In a forearm cradle, a bearing housing swings on a pin, and a tray bracket lies lower down and further out. The part wanted joins the two. Measure outward from the housing's end face and down from the pin's axis.

- Housing: face 24 mm across. Three M2.5 screws come through it on a 19.5 mm circle, one at the top. The 8 mm pin passes through the middle, and a 16 mm nylon washer runs on the far side.
- Bracket: flat underside 52.5 mm down. M4 nuts sit at 37 mm out, 15 mm to each side, and at 54 mm out on the centre line. Two 3 mm dowels project at 43 mm out, 19 mm to each side.
- A spring's leg stands on the part near the centre line, 25 mm out and 52.5 mm down.
- An arm swings past, so behind the housing there is 5 mm of depth.
- Load at the tray, 87 mm out and 5 mm down: 38 N downward and 32 N outward.
- 200 a year.

Two flat faces at right angles suggest a bent plate. I laser-cut it from 3 mm 5052-H32, which takes a 3 mm inside bend without cracking, and anodise it.

The upright is a triangle with a round top of 12.5 mm radius, which just covers the housing's face, and widens to 48 mm at the bend. Bending is worst just under the housing: about 3.5 N m on a section 31 mm wide, or 75 MPa. At the bend it is 65 MPa, because the plate is wider there.

The M2.5 holes are tapped in the sheet itself, so nothing sticks out toward the swinging arm. The pin passes through a 9 mm hole, and the washer runs on the plain face round it.

The foot lies under the bracket and narrows to 18 mm round the outer screw. It has three 4.5 mm screw holes. The dowel holes are 3.3 mm, which lets the parts go together after bending yet limits how far they can twist. Two spare 3.3 mm holes complete the foot.

The part in FreeCAD (millimetres):

```python
"""Hanger. Origin on the pin's axis, 25 mm inward of the housing's end face; outward is -y, and up is +z."""

import math
import FreeCAD as App
import Part
from FreeCAD import Vector

CLEAR = {2.5: 2.9, 3: 3.4, 4: 4.5, 5: 5.5, 6: 6.6}
CONE_Y = -8
CONE_L = 17
CONE_SCREW = 2.5
CONE_PCD = 19.5
HANGER_HOLE = 9
SHEET, BEND_R = 3, 3
HANGER_Y = CONE_Y - CONE_L
HANGER_W, HANGER_APEX, TONGUE_Y, TONGUE_END, TONGUE_W, CORNER_R = 48, 12.5, -70, -87, 18, 5
WEB_Z = -52.5  # where the hanger and the bracket meet
WEB_SCREW = 4
WEB_SCREWS = ((15, -62), (-15, -62), (0, -79))
WEB_DOWELS = ((19, -68), (-19, -68))
WEB_DOWEL_SLIP = 3.3
WEB_SPARES = ((-8, -60), (0, -60))  # spare holes


def sin(degrees):
    return math.sin(math.radians(degrees))


def cos(degrees):
    return math.cos(math.radians(degrees))


def tangent(x, y, radius):
    """The bearing at which a line from (x, y) touches a circle about the origin, going anticlockwise."""
    return math.degrees(math.atan2(y, x) + math.acos(radius / math.hypot(x, y)))


CONE_SCREWS = [(CONE_PCD / 2 * cos(a), CONE_PCD / 2 * sin(a)) for a in (90, 210, 330)]


def hanger_flange():
    """The hanger's upright, in x and z, from the end of its bend."""
    foot = WEB_Z + BEND_R
    start = tangent(HANGER_W / 2, foot, HANGER_APEX)
    right = Vector(HANGER_APEX * cos(start), 0, HANGER_APEX * sin(start))
    left = Vector(-right.x, 0, right.z)
    apex = Part.Arc(right, Vector(0, 0, HANGER_APEX), left).toShape()
    sides = Part.makePolygon([left, Vector(-HANGER_W / 2, 0, foot), Vector(HANGER_W / 2, 0, foot), right])
    return Part.Face(Part.Wire([apex] + sides.Edges))


def hanger_tongue():
    """The hanger's foot, in x and y, from the end of its bend."""
    half = [(TONGUE_W / 2, TONGUE_END), (HANGER_W / 2, TONGUE_Y), (HANGER_W / 2, HANGER_Y - SHEET - BEND_R)]
    points = [Vector(x, y, 0) for x, y in half + [(-x, y) for x, y in half[::-1]]]
    return Part.Face(Part.makePolygon(points + points[:1]))


def bend_section(centre, start, angle):
    """A bend of the sheet, in y and z."""
    def point(radius, bearing):
        return Vector(0, centre[0] + radius * cos(bearing), centre[1] + radius * sin(bearing))

    inner, outer = [[point(r, start + angle * t) for t in (0, 0.5, 1)] for r in (BEND_R, BEND_R + SHEET)]
    return Part.Face(Part.Wire([
        Part.Arc(*inner).toShape(),
        Part.LineSegment(inner[2], outer[2]).toShape(),
        Part.Arc(*outer[::-1]).toShape(),
        Part.LineSegment(outer[0], inner[0]).toShape(),
    ]))


flange = hanger_flange().translated(Vector(0, HANGER_Y, 0)).extrude(Vector(0, -SHEET, 0))
holes = [(0, 0, HANGER_HOLE)] + [(x, z, CONE_SCREW) for x, z in CONE_SCREWS]
flange = flange.cut([
    Part.makeCylinder(d / 2, SHEET + 2, Vector(x, HANGER_Y + 1, z), Vector(0, -1, 0)) for x, z, d in holes
])

bend = bend_section((HANGER_Y - SHEET - BEND_R, WEB_Z + BEND_R), 270, 90)
bend = bend.translated(Vector(-HANGER_W / 2, 0, 0)).extrude(Vector(HANGER_W, 0, 0))

tongue = hanger_tongue().translated(Vector(0, 0, WEB_Z)).extrude(Vector(0, 0, -SHEET))
corners = [
    e for e in tongue.Edges
    if e.BoundBox.ZLength > SHEET / 2 and e.CenterOfMass.y <= TONGUE_Y + 0.01
]
tongue = tongue.makeFillet(CORNER_R, corners)
holes = [(x, y, CLEAR[WEB_SCREW]) for x, y in WEB_SCREWS]
holes += [(x, y, WEB_DOWEL_SLIP) for x, y in WEB_DOWELS + WEB_SPARES]
tongue = tongue.cut([
    Part.makeCylinder(d / 2, SHEET + 2, Vector(x, y, WEB_Z - SHEET - 1)) for x, y, d in holes
])

result = flange.multiFuse([bend, tongue]).removeSplitter()
Part.show(result)
```
